- Links a paint robot's elbow tilt gear to its forearm roll gear, and houses the roll motor.
- Datum: tilt axis, x from the fork's middle. The roll axis points forward, 35 mm below.
- Fork faces: x = ±44.5.
- Tilt gear: output 76 mm across, face at x = −21, twelve M4 on 57 mm. Its fixed flange, 110 mm across, reaches x = −29 with its screws, and its fixed nose, 90 mm across, x = −25.
- Second bearing: 100 × 116 × 8, outer face at x = 43. Its neck has 0.02 mm radial room.
- Roll gear: 79 mm flange seated 90.5 mm ahead, 60 mm body behind it, twelve M3 on 71 mm. The forearm starts 110 mm ahead.
- Roll motor: 40 mm square, on a bracket at x = −12 that covers part of the tilt gear's screw circle. Its axis points forward at x = 14, 7.8 mm above the tilt axis. A 6 mm belt, 50.5 mm ahead, joins it to a 37.4 mm pulley on the roll gear.
- Bracket screws: two M4, one 20 mm ahead of the tilt axis and 34 mm above it, one 18 mm behind and 36 mm above.
- Cables enter through the bearing. They are tied to a post with an M4 thread, at x = −12, 34 mm ahead of the tilt axis and 21.5 mm below it.
- Peaks: 157 N m tilt, 43 N m roll.
- Overspray; warms by 40 K.
- 300 a year.

At 300 a year a cored sand casting in A356 gives this hollow, two-axis shape without a costly die. Most walls are 4.5 mm; only the seats, joint faces and holes are machined. That leaves about 4 mm round the bearing and 2.8 mm round the roll gear's flange, where the rim carries no load, as the gear is screwed to the seat behind it.

The upper front corner of the belt's room has a 3 mm chamfer. Left square, it would come within about 2.5 mm of the outside, which is thin for sand casting; the chamfer leaves about 3.8 mm and stays clear of belt and pulley.

A 9 mm web between x = −21 and −12 takes the tilt torque. The M4 heads sink into it and end 0.2 mm below its face, so the motor bracket can lie over them. The bearing side is open to 110 mm, which lets motor and cables in and leaves a 3 mm shoulder behind the bearing.

The gear's pilot and the bearing's seat face opposite ways but must agree closely, as the neck has only 0.02 mm of room. A 16 mm bore through the web, cut with the bearing's seat, carries the centre across.

The seat is 115.94 mm, 0.06 mm tight. Over 40 K aluminium outgrows the steel ring by about 0.05 mm, which uses up most of that, so retaining compound goes on the seat as well.

The model, in CadQuery:

```python
"""Elbow housing."""

import math
import cadquery as cq

J4_OFFSET = 35
J4 = (0, -J4_OFFSET)  # x, z in the elbow housing
CENTRE = ((0, 0),)
FAR_OFF = 600  # beyond every piece


def near(x):
    """A plane across the tilting axes that looks along +x; its u, v are y, z."""
    return cq.Plane((x, 0, 0), (0, 1, 0), (1, 0, 0))


def far(x):
    """The same, looking along -x; its u, v are -y, z."""
    return cq.Plane((x, 0, 0), (0, -1, 0), (-1, 0, 0))


def ahead(y, x=0, z=0):
    """A plane that looks forward; its u, v are x, z."""
    return cq.Plane((x, y, z), (1, 0, 0), (0, -1, 0))


def polar(r, angle, u=0, v=0):
    return (u + r * math.cos(math.radians(angle)), v + r * math.sin(math.radians(angle)))


def circle_of(d, count, start=0):
    return tuple(polar(d / 2, start + 360 * k / count) for k in range(count))


def grid_of(du, dv, u=0, v=0):
    return tuple((u + a * du / 2, v + b * dv / 2) for a, b in ((1, 1), (-1, 1), (-1, -1), (1, -1)))


def boxed(du, dv, r, u=0, v=0):
    return tuple((a, b, r) for a, b in grid_of(du - 2 * r, dv - 2 * r, u, v))


def rounded(corners):
    """The outline round these circles (u, v, radius), which follow each other anticlockwise."""
    normals, edges = [], []
    for (u0, v0, r0), (u1, v1, r1) in zip(corners, [*corners[1:], corners[0]]):
        normals.append(math.degrees(math.atan2(v1 - v0, u1 - u0) - math.acos((r0 - r1) / math.hypot(u1 - u0, v1 - v0))))
    for k, (u, v, r) in enumerate(corners):
        a, b, (u1, v1, r1) = normals[k - 1], normals[k], corners[(k + 1) % len(corners)]
        start, middle, end, following = (
            cq.Vector(*p, 0)
            for p in (polar(r, a, u, v), polar(r, a + (b - a) % 360 / 2, u, v), polar(r, b, u, v), polar(r1, b, u1, v1))
        )
        edges.append(cq.Edge.makeThreePointArc(start, middle, end))
        edges.append(cq.Edge.makeLine(end, following))
    return cq.Wire.assembleEdges(edges)


def closed_curve(points):
    spline = cq.Edge.makeSpline([cq.Vector(*p, 0) for p in points], periodic=True, parameters=list(range(len(points) + 1)))
    return cq.Wire.assembleEdges([spline])


def oval(u0, u1, v0, v1, n=2.0):
    """A closed outline between these bounds. n: 2 an ellipse, 3 full, 5 nearly square."""
    rays = [(c, s, (abs(c) ** n + abs(s) ** n) ** (-1 / n)) for c, s in circle_of(2, 24, -90)]
    return closed_curve([((u0 + u1 + (u1 - u0) * r * c) / 2, (v0 + v1 + (v1 - v0) * r * s) / 2) for c, s, r in rays])


def even(rows, count):
    """Rows at even steps, on curves that pass through the given ones and never overshoot them."""
    steps = [math.hypot(b[0] - a[0], max(abs(v - u) for u, v in zip(a[1:], b[1:]))) for a, b in zip(rows, rows[1:])]
    rates = [[(v - u) / h for u, v in zip(a, b)] for a, b, h in zip(rows, rows[1:], steps)]
    slopes = [rates[0], *([2 * p * q / (p + q) if p * q > 0 else 0 for p, q in zip(a, b)] for a, b in zip(rates, rates[1:])), rates[-1]]
    out = []
    for i in range(count):
        s, k = i * sum(steps) / (count - 1), 0
        while k < len(steps) - 1 and s > steps[k]:
            s, k = s - steps[k], k + 1
        t, h = s / steps[k], steps[k]
        out.append([(1 + 2 * t) * (1 - t) ** 2 * a + t * (1 - t) ** 2 * h * p + t * t * (3 - 2 * t) * b + t * t * (t - 1) * h * q
                    for a, b, p, q in zip(rows[k], rows[k + 1], slopes[k], slopes[k + 1])])
    return out


def lofted(sections, ruled=False):
    """A solid through (plane, outline) pairs."""
    return cq.Workplane(obj=cq.Solid.makeLoft([wire.moved(cq.Location(at)) for at, wire in sections], ruled))


def block(x=(-FAR_OFF, FAR_OFF), y=(-FAR_OFF, FAR_OFF), z=(-FAR_OFF, FAR_OFF)):
    return cq.Workplane("XY", origin=(x[0], y[0], z[0])).box(x[1] - x[0], y[1] - y[0], z[1] - z[0], centered=False)


def turned(at, outline, spots=CENTRE):
    """Solids of revolution about a plane's normal, from (diameter, height) corners."""
    solid = cq.Workplane("XZ").polyline([(d / 2, z) for d, z in outline]).close().revolve(360, (0, 0, 0), (0, 1, 0)).val()
    return cq.Workplane(at).newObject([solid.moved(cq.Location(at) * cq.Location((u, v, 0))) for u, v in spots])


def blended(a, b, radius):
    """Two bodies as one, rounded where their faces cross."""
    skins = a.val().Shells()[0], b.val().Shells()[0]

    def on_both(edge):
        point = cq.Vertex.makeVertex(*edge.positionAt(0.3).toTuple())
        return all(skin.distance(point) < 0.01 for skin in skins)

    return a.union(b).edges().filter(on_both).fillet(radius)


PITCH = {3: 0.5, 4: 0.7}
CLEARANCE = {3: 3.4, 4: 4.5}  # ISO 273 medium
POCKET = {3: 6.5, 4: 8}
DRILL_POINT = 0.3  # of the diameter, at 118 degrees
LEAD_IN = 0.5
SLIP = 0.04  # play of a pilot or a loose dowel
CLOSE = 0.005  # play of the pilot that centres the tilt gear (J3) on the fork's second bearing
BEARING_PRESS = 0.06
MARK_WIDTH, MARK_DEPTH, MARK_RUN = 3, 2, 6  # of the zero marks: a gauge plate drops into both of a seam when its axis stands at 0


def boss(at, d, z0, z1, spots=CENTRE):
    return cq.Workplane(at).workplane(offset=z0).pushPoints(spots).circle(d / 2).extrude(z1 - z0)


def seat(at, d, depth, lead=LEAD_IN):
    """A machined bore with a flat floor; its mouth lies in the plane "at"."""
    mouth = ((d, -lead), (d + 2 * lead + 0.2, 0.1)) if lead else ((d, 0.1),)
    return turned(at, ((0, 0.1), (0, -depth), (d, -depth), *mouth))


def tapped(at, spots, size, length, grip):
    """Tapped holes, which end in their drill's point. The screws' heads bear "grip" above the face "at"."""
    depth = math.ceil(2 * (length - grip + 2.1 * PITCH[size])) / 2
    drilled = depth + math.ceil(3.4 * PITCH[size]) / 2
    pilot = size - PITCH[size]
    hole = ((0, 0.1), (size, 0.1), (size, -depth), (pilot, -depth), (pilot, -drilled), (0, -drilled - DRILL_POINT * pilot))
    return turned(at, hole, spots)


def zero_mark(face, radius, angle):
    """A notch in the edge of a seam's face, which runs outward."""
    return (
        cq.Workplane(face)
        .workplane(offset=-MARK_DEPTH)
        .pushPoints([polar(radius + MARK_RUN / 2, angle)])
        .slot2D(MARK_RUN + MARK_WIDTH, MARK_WIDTH, angle)
        .extrude(MARK_DEPTH + 1)
    )


UNIT_3_OUTPUT, UNIT_3_FACE = 76, 19  # diameter of the output, and its height above the seat
BELT_4_CENTRES = 45
BEARING_3 = (100, 116, 8)
ELBOW_RADIUS = 62
J3_SEAT = -40
J3_OUTPUT = J3_SEAT + UNIT_3_FACE
ELBOW_HALF, J4_SEAM, NECK_RADIUS = 43, -109, 42.5
ELBOW_ROWS = ((25, 30, -50, -10, 2.4), (-15, 39, -73, 0, 2.5), (-55, 42, -77, 7, 2.4),
              *((y, NECK_RADIUS, -J4_OFFSET - NECK_RADIUS, NECK_RADIUS - J4_OFFSET, 2) for y in (-90, J4_SEAM - 4)))  # y, half width, bottom, top, fullness
ELBOW_PADS = ((-15, -76), (-60, -80))  # y, z
ELBOW_WALL, ELBOW_WEB, ELBOW_LIP, ELBOW_MOUTH = 4.5, -12, 31, 110
ELBOW_RECESS, ELBOW_RECESS_FLOOR, J4_SEAT, J4_RING = 114, -24, -90.5, -74
ELBOW_RECESS_STEP, ELBOW_RECESS_INNER = ELBOW_RECESS_FLOOR - 3.5, 93
J4_MOTOR_X = 14
BRACKET_THICK = 3
J4_MOTOR = (J4_MOTOR_X, math.sqrt(BELT_4_CENTRES ** 2 - J4_MOTOR_X ** 2) - J4_OFFSET)
UNIT_4_AT = ahead(J4_SEAT, *J4)

# seats: plane of the mouth, diameter, depth, lead-in
J3_PILOT = (far(ELBOW_RECESS_FLOOR), UNIT_3_OUTPUT + CLOSE, J3_OUTPUT - ELBOW_RECESS_FLOOR)
ELBOW_DATUM = (near(ELBOW_WEB), 16, ELBOW_WEB - J3_OUTPUT + 0.5, 0)  # bored with the bearing's seat; the pilot behind the web is bored about it
J3_BEARING_SEAT = (near(ELBOW_HALF), BEARING_3[1] - BEARING_PRESS, BEARING_3[2])
ELBOW_WEB_FACE = (near(ELBOW_WEB + 2), 104, 2, 0)
J4_FLANGE_SEAT = (ahead(J4_SEAM, *J4), 79.4, J4_SEAT - J4_SEAM, 0)
J4_BORE = (UNIT_4_AT, 60 + SLIP, J4_RING - J4_SEAT + 0.5)
ELBOW_MARKS = (far(-ELBOW_HALF), ELBOW_RADIUS - 0.5, 30), (ahead(J4_SEAM, *J4), NECK_RADIUS - 2, 180)

# screws: face, spots, size, length, grip
J3_OUTPUT_SCREWS = (near(J3_OUTPUT), circle_of(57, 12, 15), 4, 12, 4.8)
J4_FLANGE_SCREWS = (UNIT_4_AT, circle_of(71, 12, 15), 3, 16, 7)
BRACKET_SCREWS = (near(ELBOW_WEB), ((-20, 34), (18, 36)), 4, 8, BRACKET_THICK)
ELBOW_POST = (near(ELBOW_WEB), ((-34, -21.5),), 4, 6, 0)


def elbow_barrel(wall=0):
    return lofted([
        (near(x), cq.Wire.makeCircle(61.5 + 6 * k - wall, cq.Vector(0, 0, 0), cq.Vector(0, 0, 1))
         .moved(cq.Location((-3.2 * k, 2.4 * k, 0), (0, 0, 1), 200)))
        for x, k in ((-48, 0), (0, 1), (48, 0))
    ])


def elbow_neck(wall=0):
    return lofted([(ahead(y), oval(wall - w, w - wall, z0 + wall, z1 - wall, n)) for y, w, z0, z1, n in even(ELBOW_ROWS, 12)])


def elbow_skin():
    skin = blended(elbow_barrel(), elbow_neck(), 4)
    for y, z in ELBOW_PADS:
        skin = skin.union(lofted([(near(x), rounded(boxed(12 - taper, 14 - taper, 1.2, y, z + 7))) for x, taper in ((-17, 1), (0, 0), (17, 1))], True))
    return skin


def elbow_room():
    return (
        elbow_barrel(ELBOW_WALL)
        .union(elbow_neck(ELBOW_WALL))
        .intersect(block((ELBOW_WEB + 2, ELBOW_LIP), (J4_RING, FAR_OFF)))
        .union(boss(near(0), ELBOW_MOUTH, ELBOW_LIP - 1, ELBOW_HALF + 6))
        # room for the belt; the chamfer on its upper front corner keeps the wall there castable
        .union(lofted([(ahead(y), rounded(((*J4, 23), (*J4_MOTOR, r)))) for y, r in ((-43, 22), (-57.5, 22), (-60.5, 19))], True))
        .union(boss(ahead(0, *J4), 66, 60, -J4_RING))
    )


def elbow_recess():
    """The hollow round the J3 unit's flange."""
    floor, step, mouth = ELBOW_RECESS_FLOOR, ELBOW_RECESS_STEP, -ELBOW_HALF - 6
    return turned(near(0), ((0, floor), (ELBOW_RECESS_INNER, floor), (ELBOW_RECESS_INNER + 3, step), (ELBOW_RECESS - 1, step), (ELBOW_RECESS + 0.5, mouth), (0, mouth)))


housing = (
    elbow_skin()
    .intersect(block((-ELBOW_HALF, ELBOW_HALF), (J4_SEAM, FAR_OFF)))
    .cut(elbow_room())
    .cut(elbow_recess())
)
for s in (J3_PILOT, J3_BEARING_SEAT, ELBOW_WEB_FACE, ELBOW_DATUM, J4_FLANGE_SEAT, J4_BORE):
    housing = housing.cut(seat(*s))

# clearance holes, with pockets for the heads
at, spots, size, length, grip = J3_OUTPUT_SCREWS
housing = housing.cut(boss(at, CLEARANCE[size], -0.1, grip + 0.1, spots))
housing = housing.cut(boss(at, POCKET[size], grip, ELBOW_WEB - J3_OUTPUT + 1, spots))

for screws in (J4_FLANGE_SCREWS, BRACKET_SCREWS, ELBOW_POST):
    housing = housing.cut(tapped(*screws))
for mark in ELBOW_MARKS:
    housing = housing.cut(zero_mark(*mark))

result = housing
```
